On our tracked mower each track runs on a beam that sticks out sideways from the frame's side plate. I need a brace for the corner between them, two per side, 1,600 a year.

Take the corner line as datum, where the plate's outer face meets the beam's flat top at 90 degrees. The plate is 6 mm steel and the beam's top 5 mm steel. The track's centre is 91 mm out. Worst case, the whole machine lands on one track: 6 kN there, shared by that side's two braces.

Over the rear braces, a wheel slot in the beam's top begins 67 mm out, and a gearbox boss passes 103 mm up. Mud and wet grass collect here.

The corner has to carry 6 kN × 91 mm = 546 N m, so 273 N m for each brace. A flat triangle does this with the least work: laser-cut from 5 mm S235, welded along both edges and powder-coated with the frame.

The foot is 66 mm long and ends 1 mm short of the wheel slot. The height of 96 mm stays 7 mm under the gearbox boss. The upright edge touches the plate over 90 mm, so bending there is 273,000 / (5 × 90² / 6) = 40 MPa. The foot touches the beam over only 60 mm, which makes 91 MPa by the same sum. The brace is narrowest from the inner corner square across to the sloping edge, 53 mm, which makes 117 MPa. That is half the 235 MPa at which S235 yields, low enough for mild steel and its welds.

The inner corner is cut off by 6 mm to clear the weld between beam and plate. The tips end in blunt edges 4 and 5 mm wide, because a sharp point would burn away in welding.

The model, in OpenSCAD:

```openscad
// Gusset.

$fn = 96;

BEAM_T = 5;
GUSSET_FOOT = 66;
GUSSET_H = 96;

rotate([90, 0, 90])
    linear_extrude(BEAM_T, center = true)
        polygon([
            [6, 0], [GUSSET_FOOT, 0], [GUSSET_FOOT, 4],
            [5, GUSSET_H], [0, GUSSET_H], [0, 6]
        ]);
```
